Insulator for the end of a stator tooth, where the coil's wire crosses from one slot to the next. A motor has twelve teeth with two ends each: 480,000 a year.

Heights from the core's end face, radii from the motor axis:
- The tooth is 7 mm wide. Its slots run from a radius of 28.2 mm to flat floors at 41.5 mm, square to the slots' centre lines, which lie 15° to either side.
- Slot liners, 0.25 mm thick, stand 2 mm out of the core along the tooth's sides. No bare iron may show between liner and insulator.
- The coil is wound directly on the part, with 0.8 mm wire, and builds up to 5 mm high. It must not slip inward or outward.
- At one end of the core a flat connection ring lies on the parts, clear of the coils.
- Stator bore 53 mm. At the other end, metal begins 9.5 mm from the core.
- 480 V supply, winding up to 155 °C, later potted in resin.

The wire needs a smooth bridge over the tooth and a cheek on either side. The bridge is 7 mm wide, like the tooth, and 3 mm high. Its first 2 mm are straight, where the liners overlap it, and above them the edges are rounded to 1 mm so that the wire's enamel isn't bent over a corner.

Both cheeks are 8.2 mm high. The coil ends at 3 + 5 = 8 mm, so the connection ring rests on the cheeks and not on the wire. At the other end, 1.3 mm is left to the metal.

The inner cheek is 12 mm wide and stays 0.4 mm outside the stator's bore. The outer one is 17 mm wide and bent to follow the slot floors, so it takes no room from the coil. Both are 1.3 mm thick at the foot and taper by 1° for the mould.

PPS-GF40 insulates at 155 °C and fills such thin walls. One shape serves both ends of the core, so one mould design is enough.

The model, in CadQuery:

```python
"""Tooth cap. It follows the tooth's outline, and sits between the ends of two liners."""

from math import cos, radians, sin
import cadquery as cq

DRAFT = 1
TEETH = 12
TOOTH_W = 7
SHOE_R = 28.2
SLOT_R = 41.5
LINER_PROUD = 2
SADDLE_R, CHEEK_H, CHEEK_T, CHEEK_IN, CHEEK_OUT = 1, 8.2, 1.3, 12, 17
TOOTH_STEP = 360 / TEETH
SADDLE_H = LINER_PROUD + SADDLE_R

half, flank = radians(TOOTH_STEP / 2), TOOTH_W / 2
yoke = [((SLOT_R - abs(y) * sin(half)) / cos(half), y) for y in (-CHEEK_OUT / 2, -flank, flank, CHEEK_OUT / 2)]

saddle = (
    cq.Workplane("YZ", origin=(SHOE_R - 0.5, 0, 0))
    .rect(TOOTH_W, SADDLE_H, centered=(True, False))
    .extrude(yoke[1][0] - SHOE_R + 1)
    .edges("|X and >Z")
    .fillet(SADDLE_R)
)
outer_cheek = (
    cq.Workplane("XY")
    .polyline([(x + CHEEK_T, y) for x, y in yoke] + yoke[::-1])
    .close()
    .extrude(CHEEK_H, taper=DRAFT)
)
inner_cheek = (
    cq.Workplane("XY")
    .center(SHOE_R - CHEEK_T / 2, 0)
    .rect(CHEEK_T, CHEEK_IN)
    .extrude(CHEEK_H, taper=DRAFT)
)

result = saddle.union(outer_cheek).union(inner_cheek)
```
